Two of these side members hold an 80 mm square mounting plate upright on a moving carriage. 600 are needed a year.

Datum: the plate's upper edge as it stands, on its rear face; x runs down toward the carriage, depth runs away from the plate.

- Plate: M4 screws at x 19 and 64 reach 7.9 mm in; 3 mm dowels at x 30 and 52 reach 4 mm in.
- Carriage: its top lies at x 155.5 and spans depths 4.5 to 84.5. M4 threads at depths 9.5 and 79.5 lie 0.25 mm inward of the member's mid-plane. A key must reach their screws.
- Width: the outer face is flush with the plate, the inner at least 25 mm from the centre line, 40 mm in.
- Load: 100 N per member, square to the plate, at x 27.5.
- Unloaded, the pair must also rest on a bench on its rear edges.

Stiffness against the 100 N push comes from depth, so the member is a tapered web, 10 mm deep at the tip and 84.5 at the foot. It is milled from 6061-T6 plate and anodised. The straight slanted edge, at 27 degrees, is also what it rests on.

It is 9.5 mm thick, which leaves 2.25 mm beside each 5 mm foot hole. Those holes are wide for M4 and so absorb the 0.25 mm offset. The foot is 12 mm thick; a notch and a window above it, each 26 mm long, and an open recess give room for screws and key.

At that window two bars remain, 17 and 12 mm deep, with centres 35.5 mm apart. The push puts 100 x 103/35.5 = 290 N in each, or 2.5 MPa in the smaller, plus a similar amount from local bending.

Two more windows, either side of a strut, save mass. There are also a middle foot hole and three 7 mm cross holes.

The part in build123d (millimetres):

```python
"""Rib, one of the two side members. x is the brief's; depth runs toward -y, from the plate's rear face at y = 0; z = 0 is the mid-plane."""

from math import atan2, cos, degrees, radians, tan
from typing import NamedTuple
from build123d import *

EDGE_BREAK = 0.3
LEAD_IN = 0.3
DRILL_POINT = 140
COARSE_PITCH = {2.5: 0.45, 3: 0.5, 4: 0.7}


class Drilling(NamedTuple):
    """A hole: d holds to depth, its drill goes on to drilled. seat is a counterbore's (diameter, depth), point the drill's angle."""

    kind: str
    d: float
    depth: float
    drill: float
    drilled: float
    through: bool = False
    pitch: float = 0
    seat: tuple = ()
    lead_in: float = LEAD_IN
    point: float = DRILL_POINT


def plain(d, depth, seat=(), lead_in=LEAD_IN):
    return Drilling("drill", d, depth, d, depth, True, seat=seat, lead_in=lead_in)


def tapped(d, depth, through=False, pitch=None, lead_in=0.2):
    pitch = pitch or COARSE_PITCH[d]
    return Drilling("tap", d, depth, round(d - pitch, 2), depth if through else depth + 2 * pitch, through, pitch, lead_in=lead_in)


def reamed(d, depth, through=False):
    return Drilling("ream", d, depth, round(d - 0.2, 1), depth if through else depth + 0.6, through)


SIDE = 80
BOLT_SQUARE = 70
DOWEL_D, DOWEL_LENGTH = 3, 8
SLIP_FIT = 0.03
DOWEL_HOLE = reamed(DOWEL_D + SLIP_FIT, DOWEL_LENGTH / 2 + 0.5)
RIB_THICKNESS, RIB_LENGTH, RIB_TIP, RIB_DEPTH = 9.5, 155.5, 10, 84.5
FOOT_LENGTH, FOOT_THICKNESS = SIDE, 12
FOOT_X, FOOT_MIDDLE = RIB_LENGTH - FOOT_THICKNESS, RIB_DEPTH - FOOT_LENGTH / 2
SLOPE = degrees(atan2(RIB_DEPTH - RIB_TIP, FOOT_X))
NOTCH_X, NOTCH_DEPTH, RECESS_EDGE = 117.5, 17, 67
WINDOW_R, WINDOW_HEIGHT, WINDOW_END = 3.5, 21, 98
TOP_BAND, SLANT_BAND = 7.5, 8
STRUT_X, STRUT_WIDTH, STRUT_ANGLE = 65.4, 8, 25
CROSS_HOLE = plain(7, RIB_THICKNESS)
CROSS_HOLES = [(10.6, -5.4), *((RIB_LENGTH - 5.2, -FOOT_MIDDLE + k * 26) for k in (1, -1))]
FOOT_HOLES = [-FOOT_MIDDLE + k * BOLT_SQUARE / 2 for k in (1, 0, -1)]  # the outer two meet the carriage's 70 mm square of M4 threads
FOOT_HOLE = plain(5, FOOT_THICKNESS)  # wide, as the ribs' middles stand 0.25 outside that square
RIB_SCREW_XS, RIB_DOWEL_XS = (-21, 24), (-10, 12)  # from the plate's centre
RIB_THREAD = tapped(4, 9.5)


def cone(d, angle=DRILL_POINT):
    """The length of a drill's point."""
    return d / 2 / tan(radians(angle / 2))


def turned(outline):
    """A solid about Z from its (radius, z) outline."""
    with BuildPart() as solid:
        with BuildSketch(Plane.XZ):
            Polygon(*outline, align=None)
        revolve(axis=Axis.Z)
    return solid.part


def cavity(hole):
    """What a hole takes away: its mouth is at z = 0, and it runs down."""
    r, mouth = hole.d / 2, hole.seat[0] / 2 if hole.seat else hole.d / 2
    outline = [(0, 0), (mouth + hole.lead_in, 0)]
    if hole.lead_in:
        outline += [(mouth, -hole.lead_in)]
    if hole.seat:
        outline += [(mouth, -hole.seat[1]), (r, -hole.seat[1])]
    outline += [(r, -hole.depth)]
    if hole.through:
        return turned(outline + [(0, -hole.depth)])
    return turned(outline + [(hole.drill / 2, -hole.depth), (hole.drill / 2, -hole.drilled), (0, -hole.drilled - cone(hole.drill, hole.point))])


def holes(hole, mouths, outward=(0, 0, 1)):
    """A pattern of holes whose mouths lie at these points, on faces that look outward."""
    one = cavity(hole)
    return [Plane(mouth, z_dir=outward).location * one for mouth in mouths]


def at_z(z, places):
    return [(x, y, z) for x, y in places]


def outline(corners):
    """A face from its corners (u, v) or (u, v, radius)."""
    with BuildSketch() as sketch:
        Polygon(*[corner[:2] for corner in corners], align=None)
        for u, v, radius in (corner for corner in corners if len(corner) == 3):
            fillet(sketch.vertices().sort_by_distance((u, v, 0))[0], radius)
    return sketch.sketch


def slant_x(depth, band=0):
    """Where the rib's slanted edge, moved inward by a band, lies at that depth."""
    return (depth - RIB_TIP + band / cos(radians(SLOPE))) / tan(radians(SLOPE))


def strut_corners(side):
    """The upper and lower corner of the window on one side of the strut."""
    top = STRUT_X + side * STRUT_WIDTH / 2 / cos(radians(STRUT_ANGLE))
    drop = (top - slant_x(TOP_BAND, SLANT_BAND)) / (tan(radians(STRUT_ANGLE)) + 1 / tan(radians(SLOPE)))
    return [(top, -TOP_BAND), (slant_x(TOP_BAND + drop, SLANT_BAND), -TOP_BAND - drop)]


RIB_OUTLINE = [
    (0, 0), (0, -RIB_TIP), (slant_x(RECESS_EDGE), -RECESS_EDGE), (FOOT_X, -RECESS_EDGE, WINDOW_R), (FOOT_X, -RIB_DEPTH),
    (RIB_LENGTH, -RIB_DEPTH), (RIB_LENGTH, FOOT_LENGTH - RIB_DEPTH), (FOOT_X, FOOT_LENGTH - RIB_DEPTH),
    (FOOT_X, -NOTCH_DEPTH, WINDOW_R), (NOTCH_X, -NOTCH_DEPTH, WINDOW_R), (NOTCH_X, 0),
]
RIB_WINDOWS = [[(u, v, WINDOW_R) for u, v in corners] for corners in (
    [(slant_x(TOP_BAND, SLANT_BAND), -TOP_BAND), *strut_corners(-1)[::-1]],
    [*strut_corners(1), (WINDOW_END, -RIB_TIP - (WINDOW_END - slant_x(RIB_TIP, SLANT_BAND)) * tan(radians(SLOPE))), (WINDOW_END, -TOP_BAND)],
    [(x, -FOOT_MIDDLE + k * WINDOW_HEIGHT / 2) for x, k in ((NOTCH_X, 1), (NOTCH_X, -1), (FOOT_X, -1), (FOOT_X, 1))],
)]
RIB_SCREW_MOUTHS = [(SIDE / 2 + x, 0, 0) for x in RIB_SCREW_XS]
RIB_DOWEL_MOUTHS = [(SIDE / 2 + x, 0, 0) for x in RIB_DOWEL_XS]
FOOT_MOUTHS = [(RIB_LENGTH, v, 0) for v in FOOT_HOLES]

with BuildPart() as rib:
    with BuildSketch():
        add(outline(RIB_OUTLINE))
        for window in RIB_WINDOWS:
            add(outline(window), mode=Mode.SUBTRACT)
    extrude(amount=RIB_THICKNESS / 2, both=True)
    chamfer([edge for face in rib.faces().filter_by(Axis.Z) for edge in face.edges()], EDGE_BREAK)
    for side in (1, -1):
        add(holes(CROSS_HOLE, at_z(side * RIB_THICKNESS / 2, CROSS_HOLES), (0, 0, side)), mode=Mode.SUBTRACT)
    add(holes(RIB_THREAD, RIB_SCREW_MOUTHS, (0, 1, 0)), mode=Mode.SUBTRACT)
    add(holes(DOWEL_HOLE, RIB_DOWEL_MOUTHS, (0, 1, 0)), mode=Mode.SUBTRACT)
    add(holes(FOOT_HOLE, FOOT_MOUTHS, (1, 0, 0)), mode=Mode.SUBTRACT)

result = rib.part
```
